- Anchors the clamping screw of a bench vise to its body.
- Datum: the screw's axis, and a vertical socket axis that crosses it.
- Screw: Tr14 x 3, right-hand. At every jaw position its full thread covers at least 10.6 to 46.6 mm in front of the socket axis.
- Body: floor 26 mm below the screw's axis, in a 28 mm wide trough. The socket is 20 mm across and 11 mm deep, and opens below into a 28 mm recess.
- From the recess comes an M10 x 30 bolt with a 4 mm thick washer, 25 mm across.
- A slide passes over the part: channel 28 mm wide, with a round top of 14 mm radius about the screw.
- Load: 12.7 kN, pulling forward along the screw.
- It should line itself up with the screw.
- Greased; filings nearby. 10,000 a year.

A bolt alone would have to hold 12.7 kN by friction, so a peg takes the pull instead. It is 19.8 mm across in the 20 mm socket, and 57 MPa in shear round its 10.5 mm bolt hole. It is 11.2 mm long, so the bolt's washer comes tight on the peg and not on the body. The nut keeps 0.2 mm of lift and can turn to suit the screw.

The screw pulls well above the socket and tips the nut forward. The foot therefore runs 42 mm ahead of the peg, which keeps the bolt's pull to about 9.5 kN. The M10 thread is in the foot, above the peg.

The barrel is 24 mm across, clear of the slide by 2 mm, and 30 mm long. Ten turns of thread carry about 22 MPa. It lies 12 to 42 mm ahead of the peg, where the screw always has full thread.

Ductile iron suits both peg and thread. The nut is cast solid, then milled, drilled and tapped.

The part in CadQuery (millimetres):

```python
"""Main nut. The tapped barrel lies along z, the foot toward -y, and the peg at z = 0."""

import cadquery as cq

DRAFT = 1
STOCK = 2
ROOT_R = 2
FLOOR_Z = 44
SCREW_Z = 70
SCREW_D = 14
NUT_D, NUT_L, NUT_MOUTH, NUT_FRONT, NUT_TAIL, NUT_FOOT_H = 24, 30, 15, 42, 18, 17
PEG_HOLE = 20
PEG_PLAY = 0.2
SOCKET_Z = 33
BOLT_D = 10
BOLT_HOLE = 10.5
PEG_D, PEG_Z = PEG_HOLE - PEG_PLAY, SOCKET_Z - PEG_PLAY

foot_y = FLOOR_Z - SCREW_Z
stock_y = foot_y - STOCK

# Side outline, drawn out both ways with draft from the parting at x = 0
side = (
    cq.Sketch()
    .polygon(
        [
            (stock_y, -NUT_TAIL),
            (foot_y + NUT_FOOT_H, -NUT_TAIL),
            (foot_y + NUT_FOOT_H, NUT_FRONT - NUT_L),
            (stock_y + 2 * NUT_D, NUT_FRONT - NUT_L),
            (stock_y + 2 * NUT_D, NUT_FRONT),
            (stock_y, NUT_FRONT),
            (stock_y, -NUT_TAIL),
        ]
    )
    .vertices()
    .fillet(ROOT_R)
)
casting = cq.Workplane("YZ").placeSketch(side).extrude(NUT_D, both=True, taper=DRAFT)

# Round barrel on a straight-sided foot, machined flat underneath
section = (
    cq.Workplane("XY")
    .moveTo(-NUT_D / 2, foot_y)
    .lineTo(NUT_D / 2, foot_y)
    .lineTo(NUT_D / 2, 0)
    .threePointArc((0, NUT_D / 2), (-NUT_D / 2, 0))
    .close()
    .extrude(NUT_FRONT, both=True)
)

peg_end = cq.Workplane("XZ", origin=(0, PEG_Z - SCREW_Z, 0))
peg = peg_end.circle(PEG_D / 2).extrude(-(FLOOR_Z - PEG_Z))

nut = (
    casting.intersect(section)
    .union(peg)
    .copyWorkplane(cq.Workplane("XZ", origin=(0, PEG_Z - SCREW_Z, 0)))
    .cboreHole(BOLT_D, BOLT_HOLE, FLOOR_Z - PEG_Z)
    .copyWorkplane(cq.Workplane("XY", origin=(0, 0, NUT_FRONT)))
    .cskHole(SCREW_D, NUT_MOUTH, 90)
)

result = nut
```
